This piece is the rear half of a console's torso skin and covers its 24 V boards. It must come off for service. Datum: floor, middle plane, y to the back, seam at y 0, mm.

- Front half at the seam: about 344 wide at z 390, 426 at z 655, 400 at z 866. From z 450 up its lip reaches y 2.8, 1.7 in from the skin.
- Welded frame: M4 nuts facing back at (±117, y 100, z 560 and 715), up to 1 off.
- Sockets on the frame, in a panel whose face is at y 113.5, their fronts at y 123.5, within x ±68, z 513 to 623, stay reachable.
- Door, 172 × 194 × 1.5, front face y 118, z 638 to 832, holes at (±79, 656 and 814); its button reaches y 158.5, its 80 mm fan goes inward.
- Axles, 24 thick, leave sideways at z 824; neck 173 × 110, corners 22.
- Below: domed base cover, supplied as a surface.
- Nothing beyond y 260. UL 94 V-0. Yearly need: 2,000.

Everything on this skin can face backward, so one straight pull makes it: flame-retardant ABS, injection moulded, 3 mm thick.

A recess in the back takes door and sockets, its walls drafted 3°. The door lies on its floor at y 118, so the button stands only about 3 mm beyond the skin. Below the door a 144 mm wide window opens to the sockets, which stay on the frame when the skin is drawn off. Behind the door, a 144 × 166 mm opening passes the fan. Four bosses take 4.2 mm tapping screws.

The frame's error decides the fixing. Four wells, 15 mm wide, end in 6.6 mm holes, so M4 screws leave 1.3 mm of float each way. Each screw needs a washer 12 mm wide and 1.6 mm thick: its 7.6 mm head alone can't span a hole that stands 1.3 mm off centre. The 28 mm axle openings leave 2 mm round the axles, enough for that float.

The seam's rebate starts 1.45 mm in from the skin and clears the lip by 0.25 mm. A 6 mm hole under the door is where the gate is drilled out.

CAD program (build123d, mm):

```python
"""Torso back."""

import math
from functools import cache
from build123d import *

WALL, THIN_WALL = 3, 2.5  # the skin; nominal wall of the screw wells
DRAFT = 1
PAST = 6  # a half body is lofted this far past its parting plane
SEAM = 0.2  # each half stands back from the seam by this much
LIP_H, LIP_IN, REBATE_IN = 3, 1.7, 1.45  # lip and rebate, measured in from the skin
BOSS_D, PILOT_D, WELL_D, M4_CLEAR = 8.4, 3.3, 10, 4.5  # for 4.2 tapping screws and M4
CORE_DRAFT = 0.55
BASE_HALF = 236
BASE_CREASE_X = 189
BASE_MID_Y = 6
BASE_ARCH = [
    (-249, 134, 27, 0, 0, 0), (-247, 170, 26, -4, 0, 0), (-241, 206, 21, -10, 0, 0), (-229, 242, 11, -17, 0, 0),
    (-210, 274, -5, -26, 0, -2), (-201, 285, -5, -26, 5, -11), (-191, 295, -5, -26, 10, -18), (-179, 306, -4, -24, 13, -19),
    (-160, 321, -2, -17, 14, -18), (-132, 340, 0, -9, 12, -17), (-93, 362, 0, -2, 8, -20), (-48, 380, 0, 5, 2, -5),
    (2, 387, 0, 9, 0, 0), (58, 380, 0, 6, 0, 0), (122, 360, 0, 5, 0, 0), (184, 322, 0, 4, 0, 0),
    (228, 264, 0, 2, 0, 0), (253, 199, 0, 0, 0, 0), (261, 134, 0, 0, 0, 0)]
BASE_LEDGE = 4  # the arch's point at the front edge of the ledge
BASE_SCOOP = [(0, 1), (35, 1), (68, 1), (98, 1), (122, 1), (140, 0.9), (154, 0.6), (166, 0.22), (178, 0.02), (BASE_CREASE_X, 0)]  # x, share
BASE_CHAMFER = [(197, 9, 15), (246, 65, 54)]  # x, drop at the ends, drop at the top
BASE_SIDE = [(BASE_HALF + 0.7, 124), (234.6, 210), (231.5, 285), (224, 345), (204, 420)]  # x, z
HUMP_LINE = [(-187, 225), (-185, 258), (-180, 290), (-169, 322), (-151, 351), (-124, 375), (-90, 393), (-55, 400), (-22, 397), (8, 382)]  # y, z
HUMP_HALF, HUMP_CROWN, HUMP_FLANK = 97, 5, (34, 42, -62)  # flank: out, back, down
TORSO_ROWS = [
    (300, 160, 111, 2.4, 120, 30), (380, 177, 124, 2.4, 130, 30), (430, 187, 132, 2.4, 140, 30), (480, 197, 141, 2.35, 150, 30),
    (540, 207, 151, 2.3, 160, 30), (600, 212, 159, 2.3, 162, 30), (655, 213, 163, 2.3, 163, 30), (705, 210, 163, 2.3, 165, 35),
    (750, 202, 160, 2.3, 171, 49), (795, 191, 154, 2.35, 188, 64), (835, 178, 145, 2.45, 197, 67), (866, 165, 133, 2.6, 200, 60),
    (882, 157, 123, 2.75, 197, 52), (891, 151, 114, 2.9, 185, 48), (898, 145, 106, 3.05, 160, 46), (905, 137, 95, 3.25, 122, 44),
    (911, 122, 79, 3.5, 90, 38), (914, 98, 62, 3.5, 62, 28), (916, 70, 44, 3.5, 35, 18)]
STUB_BLEND, STUB_EDGE, TORSO_DRAFT, YOKE_Z = 45, 40, 2, (860, 900)
BELLY_DEPTH, BELLY_BEVEL = 7, 17
BELLY_EDGE = [(67, 523), (104, 443), (187, 431)]  # x, z of the chest's lower edge
TORSO_FOOT, TORSO_LIP_Z, WAIST_GAP, AXLE_HOLE = 315, 450, 0.6, 28
BRACKET_Z = (560, 715)
BRACKET_Y = 100
BACK_SCREW_X = 117
FLOAT_HOLE = 6.6
FLOAT_WELL = 15
PANEL_Y = 118
PANEL_W = 172
PANEL_LAP = 14
PANEL_R = 8
RECESS_Z, SOCKET_WINDOW_Z, DOOR_Z = (492, 832), (504, 632), (638, 832)
DOOR_SCREWS = [(s * (PANEL_W / 2 - 7), z) for z in (DOOR_Z[0] + 18, DOOR_Z[1] - 18) for s in (-1, 1)]
SPRUE_HOLE, SPRUE_HOLE_AT = 6, (PANEL_W / 2 - 6, 676)  # under the door: diameter; x and z
NECK_W, NECK_D, NECK_R, NECK_Z = 173, 110, 22, (900, 958)
NECK_BLEND = [(912, 12), (914.5, 6), (917, 2.6), (921, 1.2)]  # z, width: the torso rises round the collar
NECK_RELIEF = [(908, 7.5), (916, -0.5)]  # the wall is cored out under it
SHOULDER_Z = 824


def tan(degrees):
    return math.tan(math.radians(degrees))


def block(x, y, z):
    """A box between two values on each axis."""
    x, y, z = sorted(x), sorted(y), sorted(z)
    return Solid.make_box(x[1] - x[0], y[1] - y[0], z[1] - z[0], Plane((x[0], y[0], z[0])))


ALL = (-1300, 1300)


def rod(at, way, d, length, taper=0.0):
    """A round post from a point along a direction; it widens by the taper."""
    plane = Plane(at, z_dir=way)
    return Solid.make_cone(d / 2, d / 2 + length * tan(taper), length, plane) if taper else Solid.make_cylinder(d / 2, length, plane)


def eased(rows, count):
    """Rows at even steps, on curves that pass through the given ones and never overshoot them."""
    steps = [math.hypot(b[0] - a[0], max(abs(v - u) for u, v in zip(a[1:], b[1:]))) ** 0.7 for a, b in zip(rows, rows[1:])]
    rates = [[(v - u) / h for u, v in zip(a, b)] for a, b, h in zip(rows, rows[1:], steps)]
    slopes = [rates[0], *([2 * p * q / (p + q) if p * q > 0 else 0 for p, q in zip(a, b)] for a, b in zip(rates, rates[1:])), rates[-1]]
    out = []
    for i in range(count):
        s, k = i * sum(steps) / (count - 1), 0
        while k < len(steps) - 1 and s > steps[k]:
            s, k = s - steps[k], k + 1
        t, h = s / steps[k], steps[k]
        out.append([(1 + 2 * t) * (1 - t) ** 2 * a + t * (1 - t) ** 2 * h * p + t * t * (3 - 2 * t) * b + t * t * (t - 1) * h * q
                    for a, b, p, q in zip(rows[k], rows[k + 1], slopes[k], slopes[k + 1])])
    return out


def oval(a, b, n, turn):
    """A point on an oval of half sizes a and b and fullness n (2 is an ellipse)."""
    c, s = math.cos(turn), math.sin(turn)
    r = (abs(c) ** n + abs(s) ** n) ** (-1 / n)
    return a * r * c, b * r * s


def inset(net, depth, closed=False):
    """The net moved into its body by the depth, mitred at creases."""
    if not depth:
        return net
    rows, cols = len(net), len(net[0])
    centre = sum((p for row in net for p in row), Vector()) / (rows * cols)

    def shift(i, j):
        p = net[i][j]
        facets = [(net[i + a][j] - p).cross(net[i][(j + b) % cols] - p).normalized() * (a * b)
                  for a in (-1, 1) for b in (-1, 1) if 0 <= i + a < rows and (closed or 0 <= j + b < cols)]
        mean = sum(facets, Vector()).normalized()
        return mean * (depth * len(facets) / sum(mean.dot(n) for n in facets))

    way = math.copysign(1, depth * shift(rows // 2, cols // 2).dot(centre - net[rows // 2][cols // 2]))
    return [[net[i][j] + shift(i, j) * way for j in range(cols)] for i in range(rows)]


def lofted(net, axis, depth=0.0, closed=False, folds=(), creases=()):
    """The solid through the net's rows, which follow each other along the axis (0, 1, 2), less the depth all round.
    An open row is shut by a straight line. folds: rows, and creases: points of a row, at which the skin has an edge."""
    net = [list(row) for row in inset(net, depth, closed)]
    for end in (0, -1):
        level = sum(tuple(p)[axis] for p in net[end]) / len(net[end])
        net[end] = [Vector(*(level if k == axis else v for k, v in enumerate(p))) for p in net[end]]

    def section(row):
        if closed:
            return Wire([Edge.make_spline(row, periodic=True, parameters=list(range(len(row) + 1)))])
        marks = [0, *creases, len(row) - 1]
        return Wire([*(Edge.make_spline(row[a:b + 1], parameters=list(range(b - a + 1))) for a, b in zip(marks, marks[1:])), Edge.make_line(row[-1], row[0])])

    wires, marks = [section(row) for row in net], [0, *folds, len(net) - 1]
    if not folds:
        return Solid.make_loft(wires)
    faces = [f for a, b in zip(marks, marks[1:]) for f in Shell.make_loft(wires[a:b + 1], b - a == 1).faces()]
    return Solid(Shell([*faces, Face(wires[0]), Face(wires[-1])])).fix()


def slab(body, plane, start, end):
    """The body's section in the plane, as a slab between two distances from that plane."""
    outline = body.intersect(Face.make_rect(4000, 4000, plane)).faces()[0]
    return Solid.extrude(outline.translate(plane.z_dir * start), plane.z_dir * (end - start))


def facing(y):
    """A plane that faces the viewer at that y; its axes are x and z."""
    return Plane.XZ.offset(-y)


def base_arch(x, scoop):
    dish = 1 - (x / BASE_CREASE_X) ** 2
    return [Vector(x, y + dish * dy + scoop * sy, z + dish * dz + scoop * sz) for y, z, dy, dz, sy, sz in BASE_ARCH]


def chamfer_arch(x, end_drop, top_drop):
    foot, reach, top = BASE_ARCH[0][1], BASE_MID_Y - BASE_ARCH[0][0], max(p[1] for p in BASE_ARCH)
    return [Vector(x, BASE_MID_Y + (y - BASE_MID_Y) * (1 - end_drop / reach), foot + (z - foot) * (1 - top_drop / (top - foot))) for y, z, *_ in BASE_ARCH]


@cache
def arch_body(depth):
    half = [base_arch(*row) for row in BASE_SCOOP] + [chamfer_arch(*row) for row in BASE_CHAMFER]
    net = [[Vector(-p.X, p.Y, p.Z) for p in row] for row in half[:0:-1]] + half
    return lofted(net, 0, depth, folds=(1, 2, len(net) - 3, len(net) - 2), creases=(BASE_LEDGE,))


@cache
def hump_body(depth):
    def line(x, back, down):
        return [Vector(x, y + back, z + down) for y, z in HUMP_LINE] + [Vector(x, HUMP_LINE[-1][0] + 10 + back, HUMP_LINE[0][1] + down)]

    crown = [line(HUMP_HALF * k / 2, HUMP_CROWN * k * k / 4, -HUMP_CROWN * k * k / 8) for k in range(-2, 3)]
    out, back, down = HUMP_FLANK
    net = inset([row[:-1] for row in [line(-HUMP_HALF - out, back, down), *crown, line(HUMP_HALF + out, back, down)]], depth)
    net = [[*row, Vector(row[-1].X, row[-1].Y + 10, row[0].Z)] for row in net]
    return lofted(net, 0, folds=(1, 5), creases=(len(HUMP_LINE) - 1,))


@cache
def base_body(depth):
    with BuildPart() as body:
        with BuildSketch(facing(300)):
            with BuildLine():
                right = Spline([(x - depth, z) for x, z in BASE_SIDE])
                left = Spline([(depth - x, z) for x, z in BASE_SIDE])
                Line(left @ 0, right @ 0)
                Line(left @ 1, right @ 1)
            make_face()
        extrude(amount=600)
        add(arch_body(depth), mode=Mode.INTERSECT)
        add(hump_body(depth))
    return body.part.solid()


def soft_max(a, b, width):
    return max(a, b) + max(width - abs(a - b), 0) ** 2 / (4 * width)


def torso_point(row, turn):
    """The barrel, blended into the shoulder stubs. turn runs from the right side round the front."""
    z, a, b, n, stub_a, stub_b = row
    x, y = oval(a, b + PAST, n, turn)
    r = math.hypot(x, y)
    stub = -soft_max(-stub_a * r / max(abs(x), 1), -(stub_b + PAST) * r / max(y, 1), STUB_EDGE)
    grow = soft_max(r, stub, STUB_BLEND) / r
    lean, yoke = tan(TORSO_DRAFT) * (y * grow - PAST), min(max((z - YOKE_Z[0]) / (YOKE_Z[1] - YOKE_Z[0]), 0), 1)
    return Vector(x * grow * (1 - lean / a), PAST - y * grow, z - 0.7 * yoke * lean)


def torso_row(z):
    rows = eased(TORSO_ROWS, 400)
    return [z, *min(rows, key=lambda row: abs(row[0] - z))[1:]]


def half_turns(count):
    return [math.pi * (k / count - 0.05 * math.sin(2 * math.pi * k / count)) for k in range(count + 1)]


@cache
def chest_body(depth):
    return lofted([[torso_point(row, turn) for turn in half_turns(56)] for row in eased(TORSO_ROWS[1:], 36)], 2, depth)


@cache
def belly_body(depth):
    return lofted([[torso_point(row, turn) for turn in half_turns(24)] for row in TORSO_ROWS[:6]], 2, BELLY_DEPTH + depth)


@cache
def torso_body(depth):
    """The front half: the chest ends in a bevel, and the belly lies behind it."""
    (x0, z0), (x1, z1), (_, z2) = BELLY_EDGE
    turns = [min((math.pi * k / 1440 for k in range(720)), key=lambda t: abs(torso_point(torso_row(z), t).X - x)) for x, z in ((x1, z1), (x0, z0))]
    marks = [(0, z2), (turns[0], z1), (turns[1], z0), (math.pi - turns[1], z0), (math.pi - turns[0], z1), (math.pi, z2)]
    edge = [(a + (b - a) * k / 6, u + (v - u) * k / 6) for (a, u), (b, v) in zip(marks, marks[1:]) for k in range(6)] + marks[-1:]

    def ring(share):
        """The edge at a share of the bevel's way from the chest (0) to the belly (1)."""
        points = []
        for turn, z in edge:
            aside = math.copysign(BELLY_BEVEL * share / 2, math.cos(turn)) * (z - z1) / (z0 - z1) * (z > z1) / 400
            z, a, b, n, *stubs = torso_row(z - BELLY_BEVEL * share * (0.6 + 0.4 * (z - z2) / (z0 - z2)))
            sunk = depth + BELLY_DEPTH * share
            points.append(torso_point((z, a - sunk, b - sunk, n, *stubs), turn + aside) + Vector(0, 2 * (turn in (0, math.pi)), 0))
        return points

    outer, inner = ring(-0.6), ring(1.6)
    net = [[Vector(p.X / 2, p.Y / 2 + 3, TORSO_ROWS[0][0] + 20) for p in inner], inner, outer, [Vector(4 * p.X, 4 * p.Y, 1000) for p in outer]]
    with BuildPart() as body:
        add(chest_body(depth))
        add(lofted(net, 2, folds=(1, 2), creases=range(6, 30, 6)), mode=Mode.INTERSECT)
        add(belly_body(depth))
    return body.part.solid()


def hollowed(outside, room, windows=()):
    with BuildPart() as moulding:
        add(outside)
        add(room, mode=Mode.SUBTRACT)
        if windows:
            add(windows, mode=Mode.SUBTRACT)
    return moulding.part


def well_post(seat, way, length=75, wall=THIN_WALL, d=WELL_D):
    """The outside of a screw well, from the face that it clamps to the wall."""
    return rod(seat, way, d + 2 * wall - 0.6, length, CORE_DRAFT)


def well_bore(seat, way, length=75, hole=M4_CLEAR, d=WELL_D):
    seat, way = Vector(seat), Vector(way)
    return rod(seat + way * WALL, way, d, length - WALL, CORE_DRAFT).fuse(rod(seat - way, way, hole, WALL + 2))


def window(outline, y, depth, taper=DRAFT):
    """An opening in a wall that faces the viewer: the outline lies at y, and widens outward over the depth."""
    return Solid.extrude_taper(facing(y) * outline, (0, -depth, 0), -taper)


def rounded_outline(x, y, width, height, r):
    with BuildSketch() as outline:
        with Locations((x, y)):
            RectangleRounded(width, height, r)
    return outline.sketch.face()


def neck_plan(depth, z, grow=0.0):
    """Half a millimetre round the collar at its corners, and drafted from the seam."""
    half, reach, draft = NECK_W / 2 + 0.5 + grow, depth / 2 + grow, depth / 2 * tan(DRAFT)
    with BuildSketch(Plane.XY.offset(z)) as plan:
        Polygon((half, -reach), (half + draft, 0), (half, reach), (-half, reach), (-half - draft, 0), (-half, -reach), align=None)
        fillet(vertices().filter_by(lambda v: abs(v.Y) > 1), NECK_R + grow)
    return plan.sketch.face()


def neck_opening(depth, z, height):
    return Solid.extrude(neck_plan(depth, z), (0, 0, height))


def neck_blend(rows):
    return Solid.make_loft([neck_plan(NECK_D + 1, *row).outer_wire() for row in rows])


def torso_openings():
    """The neck, the shoulder axles, and the base on which the waist sits."""
    return [neck_opening(NECK_D + 1, NECK_Z[0], 30), neck_blend(NECK_RELIEF),
            *(rod((s * 180, 0, SHOULDER_Z), (s, 0, 0), AXLE_HOLE, 30) for s in (-1, 1)), base_body(-WAIST_GAP)]


@cache
def torso_half():
    """The front's outside, up to the seam."""
    return torso_body(0).fuse(neck_blend(NECK_BLEND)) & block(ALL, (-400, -SEAM), (TORSO_FOOT, 1000))


def torso_lip(depth, start, end):
    return slab(chest_body(depth), Plane.XZ, -start, -end) & block(ALL, ALL, (TORSO_LIP_Z - 2 * (depth < LIP_IN), 1000))


def back_pocket(width, span, y, grow=0.0):
    """A pocket in the back between two heights, from y outward."""
    low, high = span
    return window(rounded_outline(0, (low + high) / 2, width + 2 * grow, high - low + 2 * grow, max(PANEL_R + grow, 4)), -y, 55, 3).mirror(Plane.XZ)


def torso_back_form():
    seats, inside = [(s * BACK_SCREW_X, BRACKET_Y, z) for s in (-1, 1) for z in BRACKET_Z], PANEL_Y - WALL
    with BuildPart() as room:
        add(torso_body(WALL).mirror(Plane.XZ))
        add([back_pocket(PANEL_W, RECESS_Z, inside, 1 + WALL), *(well_post(seat, (0, 1, 0), d=FLOAT_WELL) for seat in seats)], mode=Mode.SUBTRACT)
        add([rod((x, PANEL_Y - 12, z), (0, 1, 0), BOSS_D, 11, CORE_DRAFT) for x, z in DOOR_SCREWS], mode=Mode.SUBTRACT)
        add(torso_lip(REBATE_IN, -1, LIP_H + SEAM))
        add(torso_openings())
    windows = [back_pocket(PANEL_W, RECESS_Z, PANEL_Y, 1), back_pocket(PANEL_W, DOOR_Z, inside - 1, -PANEL_LAP),
               back_pocket(PANEL_W - 2 * PANEL_LAP, SOCKET_WINDOW_Z, inside - 1), *(well_bore(seat, (0, 1, 0), hole=FLOAT_HOLE, d=FLOAT_WELL) for seat in seats),
               *(rod((x, PANEL_Y + 1, z), (0, -1, 0), PILOT_D, 14, -CORE_DRAFT) for x, z in DOOR_SCREWS)]
    return torso_half().mirror(Plane.XZ), room.part, windows


def ring(bore, outside, height):
    with BuildPart() as piece:
        with BuildSketch():
            Circle(outside / 2)
            Circle(bore / 2, mode=Mode.SUBTRACT)
        extrude(amount=height)
    return piece.part


outside, room, windows = torso_back_form()

result = hollowed(outside, room, [*windows, rod((SPRUE_HOLE_AT[0], PANEL_Y + 1, SPRUE_HOLE_AT[1]), (0, -1, 0), SPRUE_HOLE, WALL + 2)])
```
